Six shaft ends in one machine each need their keyed hubs held on by a central M12 hexagon bolt. One part should serve all six, so that is 240 a year.

The shaft always ends 2 mm inside the last part's face. That part has a bore of 30 or 35 mm; the 35 mm ones have a keyway that reaches 20.8 mm from the axis. The narrowest face to press on is a spacer 39 mm across; sprocket hubs are 60 mm across. Two of the six places lie at the bottom of a 76 mm recess that turns nearly half under soap emulsion, the others beside oiled chains.

Keys carry the torque. Along the shaft there is less than 100 N, plus the bolt's moderate tightening.

One part for wet and oily places means choosing for the wet ones: 304 stainless, blackened. It is a flat ring, so laser cutting finishes it in one step, with no turning.

The outside is 48 mm. That reaches past the keyway's floor at 41.6 mm diameter, so it presses on the hub all round, and it sits well inside the 76 mm recess. On the 39 mm spacer it simply overhangs.

The bore is 13.5 mm, normal clearance for M12. Because the shaft stops 2 mm short, the washer presses on the hub and never on the shaft.

It has to bridge the gap from the bolt's head, 18 mm across flats, to a 35 mm bore without dishing. A standard thin washer would be pulled into the bore; this one is 6 mm thick.

CAD program (CadQuery, mm):

```python
"""End washer."""

import cadquery as cq

CLEAR = {4: 4.5, 5: 5.5, 6: 6.6, 8: 9, 10: 11, 12: 13.5, 16: 17.5}  # clearance holes, ISO 273
WASHER_T = 6

bore = CLEAR[12]
outside = 48
length = WASHER_T

result = cq.Workplane("XY").circle(outside / 2).circle(bore / 2).extrude(length)
```
